The drives and electronics in a robot's camera head need a cover that comes off upward for service. The head has a floor and two upright side plates, 152 mm apart inside. Seen from the side, with heights from the floor's underside, the plates' outline rises straight to 106 mm, 60 mm before and behind the middle, then turns with a radius of 4.5 mm and slopes in to a round crown of 36 mm radius about an axis at 134 mm. Along this outline each plate has a step, 5 mm wide and 1.6 mm deep, for the cover's edge, which should end flush. The floor's front and rear edges have M3 threads 5 mm up and 55 mm to each side. A network switch stands against the rear, with M3 threads 15 and 55 mm to the right of the middle, seen from behind, at heights of 42 and 74 mm, and must shed its heat through the cover. Indoors, 50 a year, painted white.

One bent strip can close front, top and rear, since the outline is the same across the whole width. I take 1.5 mm aluminium 5052: it bends without cracking, fits the 1.6 mm steps, and carries the switch's heat away, which plastic wouldn't.

The blank is laser cut with all its holes. The crown is rolled and the two shoulders are folded, so the part needs no tool of its own. It is 161.4 mm wide, 0.3 mm short of each step's end, so that paint and bending errors don't jam it between the plates.

The steps support the edges all along, and the thin sheet needs no flanges. Four M3 screws low at front and rear hold it to the floor. Four more draw the rear wall flat against the switch, because an air gap there would undo the cooling. All holes are 3.8 mm, wide enough to take up the scatter of the folds. With eight screws out, the cover lifts straight off.

CAD program (OpenSCAD, mm):

```openscad
// Head cover.
//
// The head looks along +y, so the cover's rear wall is at -y. REAR, LEFT and RIGHT are the robot's directions, not the head's.

$fn = 192;

HEAD_X = 86;
HEAD_Y = 60;
HEAD_SHOULDER = 106;
HEAD_CROWN_R = 36;
HEAD_PLATE_T = 10;
COVER_T = 1.5;
CHEEK_X = HEAD_X - HEAD_PLATE_T;
TILT_Z = 134;
COVER_SCREWS_X = [-55, 55];
BACK_SCREWS = [for (x = [15, 55], z = [42, 74]) [x, z]];
BOTH = [-1, 1];
SHOULDER_R = 4.5;
eps = 0.01;

// A hole from z = 0 down to -depth.
module drill(d, depth) {
    translate([0, 0, -depth - eps])
        cylinder(d = d, h = depth + 2 * eps);
}

// The head seen along the tilt axis: upright sides, sloping shoulders and a round crown.
module head_profile(inset = 0, bottom = 0) {
    rise = TILT_Z - HEAD_SHOULDER;
    slope = atan2(rise, HEAD_Y)
        + atan(HEAD_CROWN_R / sqrt(pow(HEAD_Y, 2) + pow(rise, 2) - pow(HEAD_CROWN_R, 2)));
    shoulder_z = HEAD_SHOULDER - SHOULDER_R * tan((90 - slope) / 2);

    hull() {
        translate([0, TILT_Z])
            circle(r = HEAD_CROWN_R - inset);
        for (side = BOTH)
            translate([side * (HEAD_Y - SHOULDER_R), shoulder_z])
                circle(r = SHOULDER_R - inset);
        translate([inset - HEAD_Y, bottom])
            square([2 * (HEAD_Y - inset), shoulder_z - bottom]);
    }
}

COVER_LAP = 5;

t = COVER_T;

module cover() {
    difference() {
        rotate([90, 0, 90])
            linear_extrude(height = 2 * (CHEEK_X + COVER_LAP - 0.3), center = true)
                difference() {
                    head_profile();
                    head_profile(inset = t, bottom = -1);
                }

        for (side = BOTH, x = COVER_SCREWS_X)
            translate([x, side * HEAD_Y, HEAD_PLATE_T / 2])
                rotate([-side * 90, 0, 0])
                    drill(3.8, t);

        for (p = BACK_SCREWS)
            translate([p[0], -HEAD_Y, p[1]])
                rotate([90, 0, 0])
                    drill(3.8, t);
    }
}

cover();
```
